- Closes the top of a crawler's gas-filled hull and serves as its deck.
- Datum: centre of the hull's top face, x right, y forward. The face is 118 × 368 mm; a 10 mm rear plate behind it is covered too.
- Hull opening 82 × 344, corners R10. A 2 mm O-ring cord lies in the hull, 2.7 outside its edge.
- Hull threads: M4 at x ±50.5, y ±60, ±120, ±174; M6 for lifting eyes with 17 mm collars at (±52, 8).
- Camera pedestal: M4 screws, 7 mm grip, at (±30.5, −124 ±9); 14 mm wire passage at (0, −124), sealed on the deck by an 18 × 1.5 O-ring in the pedestal's foot.
- Lift base, 38 mm long: M5 screws, 8.3 mm grip, at (±24, −85 ±12); tipping moment 70 N·m.
- Room below: 8.5 mm for |x| < 37.5 and y −150 to −60; 4 mm elsewhere.
- 0.5 bar inside, sewage outside. 150 a year.

The lid has to seal and also carry a lift. Gas presses on about 87 × 349 mm: 0.05 MPa gives 1,520 N, or 109 N for each of 12 screws and two eyes. A 6 mm plate of 6061 suits that, but is too thin for blind threads.

So a pad of 74 × 80 mm hangs 8 mm below it, under pedestal and lift. The metal is 14 mm thick there, and no screw hole opens into the gas room. Tipping about the base's front edge loads each rear M5 screw with 70/0.031/2 = 1,130 N.

A spigot 3 mm deep, 0.2 mm clear all round, centres the lid. The plate is 112 mm wide and widens to 122 mm only at the eyes, whose collars reach x = 60.5. It runs 10 mm past the hull to cover the rear plate.

Milling from plate needs no tooling. The deck is cut first, then the spigot and pad.

The part in build123d (millimetres):

```python
"""Lid."""

from build123d import *

UP = (0, 0, 1)
RIGHT = (1, 0, 0)
AHEAD = (0, 1, 0)
SIDES = (-1, 1)
UNDER = (Align.CENTER, Align.CENTER, Align.MAX)
PITCH = {2: 0.4, 2.5: 0.45, 3: 0.5, 4: 0.7, 5: 0.8, 6: 1, 8: 1.25}
TAP_DRILL = {2: 1.6, 2.5: 2.05, 3: 2.5, 4: 3.3, 5: 4.2, 6: 5, 8: 6.8}
CLEARANCE = {2: 2.4, 2.5: 2.9, 3: 3.4, 4: 4.5, 5: 5.5, 6: 6.6}
LEAD_IN = 0.4
HULL_Y = 184
HULL_Z = 50
ROOM_X = 41
ROOM_Y = 172
ROOM_R = 10
LID_X, LID_T, LID_SPIGOT, LID_PAD, LID_EDGE = 56, 6, 3, 8, 0.5
DECK = HULL_Z + LID_T
REAR_T = 10
LID_SCREWS = [(s * 50.5, y) for s in SIDES for y in (-174, -120, -60, 60, 120, 174)]  # the lifting eyes hold its middle
EYE_X = 52
EYE_Y = 8
EYE_SEAT = 18
PEDESTAL_Y = -124
PEDESTAL_SCREWS = [(a * 30.5, b * 9) for a in SIDES for b in SIDES]
RISER_D = 14
LIFT_Y = -85
LIFT_Z = 72
ARM_W = 16
BASE_SCREWS = [(a * 24, b * 12) for a in SIDES for b in SIDES]
SADDLE_T = LIFT_Z - DECK - ARM_W / 2 - 0.3  # the lift base's thickness at its screws; LIFT_Z and DECK count from the hull's middle, 50 below the lid's origin


def facing(point, way, x=None):
    """The plane at a point whose normal is way."""
    return Plane(point, x_dir=x or (AHEAD if abs(Vector(way).X) > 0.99 else UP if abs(Vector(way).X) > 0.01 else RIGHT), z_dir=way)


def at(point, way=UP, x=None):
    return facing(point, way, x).location


def holes(points, way, d, depth, lead=0):
    """Holes sunk into the face that looks along way."""
    with Locations(*[at(p, way) for p in points]):
        Cylinder(d / 2, depth, align=UNDER, mode=Mode.SUBTRACT)
        if lead:
            Cone(d / 2, d / 2 + lead, lead, align=UNDER, mode=Mode.SUBTRACT)


def tapped(points, way, d, grip):
    """Blind threads for screws that go in by grip."""
    thread = grip + 2 * PITCH[d]
    holes(points, way, TAP_DRILL[d], thread + 1.6 * PITCH[d])
    holes(points, way, d, thread)


def rounded(width, height, radius, grow=0):
    """A rectangle with round corners, or round ends, grown all round."""
    with BuildSketch() as outline:
        if 2 * radius == height:
            SlotOverall(width + 2 * grow, height + 2 * grow)
        else:
            RectangleRounded(width + 2 * grow, height + 2 * grow, radius + grow)
    return outline.sketch


with BuildPart() as lid:
    with BuildSketch() as outline:
        with Locations((0, -REAR_T / 2)):
            Rectangle(2 * LID_X, 2 * HULL_Y + REAR_T)
        with Locations((0, EYE_Y)):  # seats for the lifting eyes
            SlotCenterToCenter(2 * EYE_X, EYE_SEAT)
        fillet([v for v in outline.vertices() if abs(v.Y - EYE_Y) < EYE_SEAT and abs(abs(v.X) - LID_X) < 0.01], 10)
    extrude(amount=LID_T)
    chamfer(lid.edges().group_by(Axis.Z)[-1], LID_EDGE)
    extrude(rounded(2 * ROOM_X, 2 * ROOM_Y, ROOM_R, -0.2), -LID_SPIGOT)
    with BuildSketch():  # a pad for the blind threads
        with Locations((0, (PEDESTAL_Y + LIFT_Y) / 2)):
            RectangleRounded(74, 80, 6)
    extrude(amount=-LID_PAD)
    holes([(x, y, LID_T) for x, y in LID_SCREWS], UP, CLEARANCE[4], LID_T)
    tapped([(x, PEDESTAL_Y + y, LID_T) for x, y in PEDESTAL_SCREWS], UP, 4, 7)
    tapped([(x, LIFT_Y + y, LID_T) for x, y in BASE_SCREWS], UP, 5, 16 - SADDLE_T)
    holes([(0, PEDESTAL_Y, LID_T)], UP, RISER_D, LID_T + LID_PAD, LEAD_IN)
    holes([(s * EYE_X, EYE_Y, LID_T) for s in SIDES], UP, CLEARANCE[6], LID_T)

result = lid.part
```
